A press head must end its stroke at the same height every time. Design the wear piece under the head that lands on a fixed, hardened stop bolt.

The head's lowest plate is 10 mm thick, with a vertical reamed hole, 6 H7, right through it. Datum: the hole's axis and the plate's underside. Another plate covers the hole's top, so nothing may stand out there. The plate's rear edge is 11 mm from the axis.

The bolt is coaxial with the hole. Its flat head is 13 mm across flats, with a 4 mm hole in the middle where an inductive switch looks up; the switch must see solid steel. The bolt's height is adjustable and suits a piece up to 5 mm thick.

It lands at 50 mm/s with about 320 N, every 7 s or slower. Make five a year.

Repeated landing on a hardened bolt would dent soft steel and shift the depth. I turn the pad from O1, harden it and grind its pin.

The head is 12 mm across and 3 mm thick. It nearly covers the bolt's head and stays 5 mm inside the plate's edge. Less the switch's hole, about 100 mm² bear, so 320 N gives 3.2 MPa. The face is plain, without a centre hole, because the switch looks at exactly that spot.

A pin of 6.03 mm is pressed into the 6 H7 hole with 0.018 to 0.030 mm of interference, so the pad needs no screw through its face. The pin is 8 mm long and ends 2 mm below the plate's top, clear of the covering plate. A lead chamfer starts it straight, and a round relief where the pin meets the head lets it seat flat. The landing force goes through the head, not the press fit.

The model, in build123d:

```python
"""Stop pad."""

from build123d import *

PAD_D = 12
PAD_T = 3
PAD_PIN = 6
PAD_PIN_L = 8
PAD_TIGHT = 0.03


def outline(points, plane=Plane.XY):
    with BuildSketch(plane) as sketch:
        with BuildLine():
            Polyline(*points, close=True)
        make_face()
    return sketch.sketch


LEAD, UNDERCUT = 0.5, 0.5  # lead-in chamfer; radius of the grinding relief


def relieved(points, shank):
    """A hardened pin with a round relief between its shank and its head."""
    with BuildPart() as pin:
        with BuildSketch(Plane.XZ):
            add(outline(points))
            with Locations((shank, UNDERCUT)):
                Circle(UNDERCUT, mode=Mode.SUBTRACT)
        revolve(axis=Axis.Z)
    return pin.part


pin = (PAD_PIN + PAD_TIGHT) / 2

result = relieved([(0, -PAD_T), (PAD_D / 2, -PAD_T), (PAD_D / 2, 0), (pin, 0), (pin, PAD_PIN_L - LEAD), (pin - LEAD, PAD_PIN_L), (0, PAD_PIN_L)], pin)
```
